- The carrying handle of a jar lantern, lifted by hand or hung from a hook at its middle.
- It pivots on two fixed wire loops, one each side of the jar. Each is 2 mm wire running outwards along the pivot axis, from 44 to 52.5 mm from the jar's axis, with corners rounded 2.5 mm inside and 4 mm outside.
- Let go, it must fall and rest against the jar's wall, 50 mm from the axis.
- Upright, it leaves at least 70 mm for a hand above the lid, whose top is 21.5 mm over the pivot axis.
- It swings over a switch arm that can reach 89 mm from the pivot axis, within 12 mm of the middle.
- Proof load 50 N at the middle, with no lasting bend.
- Rain and sun. We need 200,000 a year.

Hand room and lid ask for at least 91.5 mm above the pivot, and the switch arm for 89 mm. I set the crown 107 mm from the eyes' centres, which clears both and leaves about 85 mm for the hand.

The legs stand 97 mm apart, so the eyes sit on the loops and the bow passes outside the jar's neck. Side arcs of 120 mm radius lead into a 41 mm crown.

Stainless spring wire of 2 mm, type 301, is bent on a CNC machine. If the eyes could slide in freely, the crown would see 25 N x 48.5 mm / 0.785 mm³ = 1,540 MPa, too much. The loops' inner corners stop them, and I estimate 835 MPa, to be confirmed by a pull test.

Each eye has a 6 mm bore, loose on the 2 mm loop so that the handle drops by its own weight. It curls 230° and ends in a 5.5 mm tail. The eyes are bent open and closed through the loops at assembly.

CAD program (OpenSCAD, mm):

```openscad
// Handle.

$fn = 96;

WIRE = 2;  // spring-hard stainless
BOW_Y = 48.5;
BOW_LEG = 33;
BOW_SIDE_R = 120;
BOW_SIDE_ARC = 25;
BOW_NECK = 8.5;
BOW_KNEE = 22;
BOW_TILT = 9;
BOW_EYE_R = 4;
BOW_WRAP = 230;
BOW_TAIL = 5.5;
BOW_CROWN_R = (BOW_Y - BOW_SIDE_R) / cos(BOW_SIDE_ARC) + BOW_SIDE_R;
BOW_CROWN_Z = BOW_LEG + (BOW_SIDE_R - BOW_CROWN_R) * sin(BOW_SIDE_ARC);
BOW_OFF = BOW_KNEE * tan(BOW_TILT);

// The centre line is a list of stations [point, lean to +x, lean to +y],
// both leans measured from the z axis.

// Angles along an arc, both ends included; large radii get finer steps.
function steps(radius, from, to) =
    let (n = ceil(abs(to - from) / 360 * max($fn, 6 * radius)))
    [for (i = [0 : n]) from + (to - from) * i / n];

// A bend parallel to XZ that rounds a corner between two leans.
function bend(corner, radius, from, to) =
    let (
        mid = (from + to) / 2,
        centre = corner + radius / cos((from - to) / 2) * [-cos(mid), 0, sin(mid)]
    )
    [for (a = steps(radius, from, to)) [centre + radius * [cos(a), 0, -sin(a)], a, 0]];

// An eye parallel to XZ: a straight tail, then a curl back to its start angle.
function eye(centre, radius, start, arc, tail) =
    let (
        a0 = start + arc,
        end = centre + radius * [cos(a0), 0, sin(a0)] + tail * [-sin(a0), 0, cos(a0)]
    )
    concat(
        [[end, 180 - a0, 0]],
        [for (a = steps(radius, a0, start)) [centre + radius * [cos(a), 0, sin(a)], 180 - a, 0]]
    );

// The bow stands upright on the centres of its eyes.
// This is its -y half, from the tail to the middle of the crown.
function handle_line() =
    let (
        start = 180 - BOW_TILT - asin(BOW_EYE_R / BOW_NECK),
        y = -BOW_Y
    )
    concat(
        eye([0, y, 0], BOW_EYE_R, start, BOW_WRAP, BOW_TAIL),
        bend([BOW_NECK * sin(BOW_TILT), y, BOW_NECK * cos(BOW_TILT)], 8, 180 - start, BOW_TILT),
        bend([BOW_OFF, y, BOW_KNEE], 40, BOW_TILT, 0),
        [for (a = steps(BOW_SIDE_R, 0, BOW_SIDE_ARC))
            [[BOW_OFF, y + BOW_SIDE_R * (1 - cos(a)), BOW_LEG + BOW_SIDE_R * sin(a)], 0, a]],
        [for (a = steps(BOW_CROWN_R, BOW_SIDE_ARC, 90)) if (a > BOW_SIDE_ARC)
            [[BOW_OFF, -BOW_CROWN_R * cos(a), BOW_CROWN_Z + BOW_CROWN_R * sin(a)], 0, a]]
    );

// The wire's round section, square to the centre line at a station.
function ring(station, r) =
    let (p = station[0], ax = station[1], ay = station[2])
    [for (i = [0 : $fn - 1])
        let (u = 360 * i / $fn)
        p + r * [cos(u) * cos(ax), sin(u) * cos(ay), -cos(u) * sin(ax) - sin(u) * sin(ay)]];

// A closed skin over a row of rings.
module skin(rings) {
    n = len(rings[0]);
    last = len(rings) - 1;
    polyhedron(
        points = [for (r = rings) each r],
        faces = concat(
            [[for (j = [0 : n - 1]) j]],
            [for (i = [0 : last - 1], j = [0 : n - 1])
                let (k = (j + 1) % n)
                [i * n + j, (i + 1) * n + j, (i + 1) * n + k, i * n + k]],
            [[for (j = [n - 1 : -1 : 0]) last * n + j]]
        ),
        convexity = 6
    );
}

line = handle_line();
d = WIRE;

side = [for (s = line) ring(s, d / 2)];
other = [for (i = [len(side) - 2 : -1 : 0]) [for (p = side[i]) [p[0], -p[1], p[2]]]];

skin(concat(side, other));
```
